- Shows the vehicle's full width at its front right corner and takes the first knock there.
- Datum: vehicle centre line, and the lower crease of the nose's upper face; sizes run to the right and up the face.
- The nose is flat out to 630, then rounds to the rear. It is tapped M6 at 616 to the right, 50, 175 and 300 up. The face is 340 high.
- A stop button's box ends at 598.
- The scanner guard below reaches 930; nothing may pass 1,050.
- Someone may lean on the tip with 200 N.
- It must come off with one hand tool. 100 a year, plus spares.

As a piece that will be hit and replaced, the wing is one laser-cut blank of 4 mm S235 with a single fold and three screw holes.

It starts at 602, 4 clear of the stop box, and runs flat to 845. There it folds back 45 degrees, so the outer edge meets an obstacle with a slope and not with a raw edge. The tip ends at about 921, close to the guard's 930, and so shows the true width.

The worst section is where it leaves the flat nose, 290 from the tip. There 200 N gives 58 N m on a section 327 high: 66 MPa. In 2 mm sheet it would be 266 MPa, and the wing would stay bent. The lower edge rises toward the tip.

The tip's two corners are rounded to a radius of 20 in the blank. The upper one stands about 1.1 m above the floor at the vehicle's side, where a square corner could gash someone who walks past. Between them the tip still reaches 921.

The model, in CadQuery:

```python
"""Right wing. The origin is the brief's datum, but x runs to the vehicle's left, so the wing lies at minus x; y runs up the face, z outward from it."""

from math import radians, sin, tan
import cadquery as cq

CLEAR = {3: 3.4, 4: 4.5, 5: 5.5, 6: 6.6, 8: 9, 10: 11, 12: 13.5, 14: 15.5, 16: 17.5}  # clearance holes; a hole at the nominal size is tapped
HALF = 680
UPPER_LEN = 340
WING_ROOT, WING_FOLD, WING_TIP, WING_T, WING_SCREWS = 602, 845, 918, 4, [(616, v) for v in (50, 175, 300)]


def make_left_wing():
    # folded sheet, bent by 45 degrees with inside radius 4
    step = WING_T * sin(radians(45))
    outer_fold = WING_FOLD + WING_T * tan(radians(22.5))
    wing = (
        cq.Workplane("XZ", origin=(0, 8, 0))
        .polyline([
            (WING_ROOT, 0),
            (WING_FOLD, 0),
            (WING_TIP, WING_FOLD - WING_TIP),
            (WING_TIP + step, WING_FOLD - WING_TIP + step),
            (outer_fold, WING_T),
            (WING_ROOT, WING_T),
        ])
        .close()
        .extrude(-(UPPER_LEN - 5 - 8))
    )
    middle = (8 + UPPER_LEN - 5) / 2
    wing = wing.edges(cq.selectors.NearestToPointSelector((WING_FOLD, middle, 0))).fillet(4)
    wing = wing.edges(cq.selectors.NearestToPointSelector((outer_fold, middle, WING_T))).fillet(4 + WING_T)

    # sloping lower edge, first on the flat and then on the slant
    lower = (
        cq.Workplane("XY", origin=(0, 0, -100))
        .polyline([(HALF, 8), (WING_FOLD - 12, 85), (WING_TIP + 10, 85), (WING_TIP + 10, 0), (HALF, 0)])
        .close()
        .extrude(110)
    )
    slant = cq.Plane(origin=(WING_FOLD, 0, 0), xDir=(1, 0, -1), normal=(1, 0, 1))
    lower_slant = (
        cq.Workplane(slant)
        .workplane(offset=-5)
        .polyline([(20, 85), (110, 150), (110, 80), (20, 80)])
        .close()
        .extrude(15)
    )
    wing = wing.cut(lower).cut(lower_slant)

    wing = wing.faces(">X").edges("not |Y").fillet(20)  # both corners of the tip, so that they can't gash a passer-by

    screws = cq.Workplane("XY").pushPoints(WING_SCREWS).circle(CLEAR[6] / 2).extrude(WING_T)
    return wing.cut(screws)


result = make_left_wing().mirror("YZ")
```
